A brush motor lies along the back of a robot's brush head and needs a cover against knocks and the hose. Coordinates in mm: x from mid-machine, y from the hull's end wall, z from the glass.

The motor is 56 across, from x 445 to 605, its axis at y 56.2, z 70. It moves up to 4.5 toward the hull when the chain is tightened. Its 7 mm lead leaves at the inner end and needs 50 of room there. The head's beam has its rear face at y 88 and its top at z 90, under 1.2 of hood sheet. M5 nuts slide in a slot at y 98. At the outer end is an 8 mm arm, x 605 to 613, whose rear edge at y 22.2 has M4 threads at z 47 and 76.

The motor itself is sealed to IP65. 400 covers a year.

The motor is sealed already, so the cover only has to shield it from above and behind. It can stay open below, where water drains. One sheet of 5052-H32, 1.2 mm, with four bends does that.

From the beam's top it steps up to z 103, runs back, turns down over a 20 mm bevel and drops to z 42, the motor's lowest point. Inside there is 3.8 mm above the motor. With the chain fully tightened, 1.5 remains behind it and 1.7 at the bevel.

It is 225 long, from x 388 to the arm's outer face, which leaves about 56 for the lead inside the welded end. Two M5 screws at x 420 and 580 clamp it on the hood's sheet, and two M4 screws hold its rear wall to the arm's edge. Both rows are reached from outside.

The part in build123d (millimetres):

```python
"""Motor cover."""

import math
from build123d import *

HOOD_T = 1.2
THIN_BEND = 1.5
CLEAR = {3: 3.4, 4: 4.5, 5: 5.5, 6: 6.6, 8: 9}
HEAD_X = 605  # half the length of beam and hood
BEAM_Y, BEAM_Z, BEAM_W, BEAM_H = 98, 70, 20, 40  # 20 x 40 profile, slot 6
BEAM_BACK = BEAM_Y - BEAM_W / 2
BEAM_TOP = BEAM_Z + BEAM_H / 2
COVER_SCREW_X = (420, 580)
ARM_T = 8
ARM_X = HEAD_X + ARM_T
COVER_X, COVER_BACK, COVER_TOP, COVER_LOW, COVER_BEVEL = 388, 21, 103, 42, 20
COVER_EDGE_Z = (47, 76)
Y = Vector(0, 1, 0)
Z = Vector(0, 0, 1)
UP = (Align.CENTER, Align.CENTER, Align.MIN)


def facing(point, way, across=None):
    """The place whose z axis runs from the point along the way."""
    return Plane(origin=Vector(point), x_dir=across, z_dir=way).location


def outline(corners):
    """A face through corners (x, y), or (x, y, radius) where they are rounded."""
    points, runs = [Vector(c[0], c[1]) for c in corners], []
    for k, corner in enumerate(corners):
        p, radius = points[k], corner[2] if len(corner) > 2 else 0
        back, on = (points[k - 1] - p).normalized(), (points[(k + 1) % len(points)] - p).normalized()
        half = math.radians(back.get_angle(on)) / 2
        reach = radius / math.tan(half)
        runs.append((p + back * reach, p + (back + on).normalized() * (radius / math.sin(half) - radius) if radius else None, p + on * reach))
    edges = []
    for k, (start, middle, end) in enumerate(runs):
        if (start - runs[k - 1][2]).length > 1e-6:
            edges.append(Edge.make_line(runs[k - 1][2], start))
        if middle is not None:
            edges.append(Edge.make_three_point_arc(start, middle, end))
    face = Face(Wire(edges))
    return face if face.normal_at().Z > 0 else -face


def beside(points, offset):
    """The points of a line that runs so far to the right of the given one."""
    points = [Vector(*p) for p in points]
    rights = [(b - a).normalized().cross(Z) for a, b in zip(points, points[1:])]
    return [p + (m + n) * (offset / (1 + m.dot(n))) for p, m, n in zip(points, rights[:1] + rights, rights + rights[-1:])]


def bent(points, thickness, radius):
    """Section of a bent strip: one face runs through the points, and the sheet lies to their right."""
    left, right = [Vector(*p) for p in points], beside(points, thickness)
    turns = [0, *((b - a).cross(c - b).Z for a, b, c in zip(left, left[1:], left[2:])), 0]
    side = lambda line, way: [(p.X, p.Y, (radius + thickness * (way * turn < 0)) * bool(turn)) for p, turn in zip(line, turns)]
    return outline(side(left, 1) + side(right, -1)[::-1])


def holes(diameter, points, way, depth):
    """Plain holes from the points along the way."""
    with Locations(*[facing(p, way) for p in points]):
        Cylinder(diameter / 2, depth, align=UP, mode=Mode.SUBTRACT)


COVER = [(BEAM_BACK + 17, BEAM_TOP + 2 * HOOD_T), (BEAM_BACK + 2, BEAM_TOP + 2 * HOOD_T), (BEAM_BACK + 2 - (COVER_TOP - BEAM_TOP - 2 * HOOD_T), COVER_TOP),
         (COVER_BACK + COVER_BEVEL, COVER_TOP), (COVER_BACK, COVER_TOP - COVER_BEVEL), (COVER_BACK, COVER_LOW)][::-1]

with BuildPart() as cover:
    extrude(Plane.YZ.offset(COVER_X) * bent(COVER, HOOD_T, THIN_BEND), amount=ARM_X - COVER_X)
    holes(CLEAR[5], [(x, BEAM_Y, BEAM_TOP + HOOD_T) for x in COVER_SCREW_X], Z, HOOD_T)
    holes(CLEAR[4], [(HEAD_X + ARM_T / 2, COVER_BACK, z) for z in COVER_EDGE_Z], Y, HOOD_T)

result = cover.part
```
